In a compressed air filter, this layer catches oil mist and fine droplets as air flows outward through it, 400 Nm³/h at 7 bar. It fills the space between an inner support tube, 57.8 mm across the outside, and a backing layer of 62 mm bore, a 0.5 mm fleece. The fleece lies against an outer tube of expanded steel mesh, 63 mm in bore, which bears the outward push of up to 350 mbar; all three are 250 mm long, and the last 5 mm at each end is sealed in resin. No seam may let air straight through, the medium must not have to stretch to reach its backing, and 10,000 sets are needed a year.

Fine mist calls for fine fibres, so the medium is a paper-like felt of borosilicate microfibres, 0.5 mm thick. Glass fibre tears after very little stretch. The outermost turn therefore lies right against the 62 mm backing, and the spare 0.5 mm or so is left on the inside, upstream.

One sheet, about 570 by 250 mm, is cut from the roll and wound in three turns. Each turn climbs a short ramp onto the one before, so the sheet's two ends never meet in a seam through the wall. The laps need no glue, because the resin seals both ends of the roll.

Between the resin there is 240 mm of open length, which gives π × 62 × 240 = 467 cm² of outer face. At 7 bar the air crosses it at about 0.3 m/s.

CAD program (CadQuery, mm):

```python
"""Filter media."""

from math import cos, radians, sin
import cadquery as cq

PACK_L = 250
CAGE_R = 31.5
WRAPS, MEDIA_T, WRAP_GAP, WRAP_FLAT, RAMP_ANGLE, FLEECE_T = 3, 0.5, 0.03, 0.6, 30, 0.5
FLEECE_R = CAGE_R - FLEECE_T  # fleece and media lie against the outer tube, which bears the air's push
WRAP_RISE, RAMP = MEDIA_T + WRAP_GAP, radians(RAMP_ANGLE)
WRAP_RADII = [FLEECE_R - MEDIA_T / 2 - n * WRAP_RISE for n in range(WRAPS, 0, -1)]  # where each turn starts
RAMP_INSET = (WRAP_FLAT * sin(RAMP) + WRAP_RISE) / (1 - cos(RAMP))
RAMP_L = RAMP_INSET * sin(RAMP) - WRAP_FLAT * cos(RAMP)
WRAP_PATH = [leg for r in WRAP_RADII
             for leg in ((RAMP_L, r + WRAP_RISE - RAMP_INSET, RAMP_ANGLE), (WRAP_FLAT, r + WRAP_RISE, 360 - RAMP_ANGLE))]


def outward(angle):
    """Unit vector across the sheet, away from the core."""
    return cq.Vector(cos(radians(angle)), sin(radians(angle)), 0)


# One sheet is wound on in overlapping turns, so that no seam goes through
start, heading = cq.Vector(WRAP_RADII[0], 0, 0), 0
stations = [(start, outward(heading))]  # points on the sheet's middle line, with the direction across it
for length, radius, angle in WRAP_PATH:
    flat_end = start + outward(heading - 90) * length
    centre = flat_end - outward(heading) * radius
    stations.append((flat_end, outward(heading)))
    for turn in (angle / 2, angle):
        across = outward(heading - turn)
        stations.append((centre + across * radius, across))
    start, heading = stations[-1][0], heading - angle

outer = [(p + n * (MEDIA_T / 2)).toTuple()[:2] for p, n in stations]
inner = [(p - n * (MEDIA_T / 2)).toTuple()[:2] for p, n in reversed(stations)]

wrap = cq.Workplane("XY").moveTo(*outer[0])
for i in range(1, len(outer), 3):
    wrap = wrap.lineTo(*outer[i]).threePointArc(outer[i + 1], outer[i + 2])
wrap = wrap.lineTo(*inner[0])
for i in range(1, len(inner), 3):
    wrap = wrap.threePointArc(inner[i], inner[i + 1]).lineTo(*inner[i + 2])

result = wrap.close().extrude(PACK_L)
```
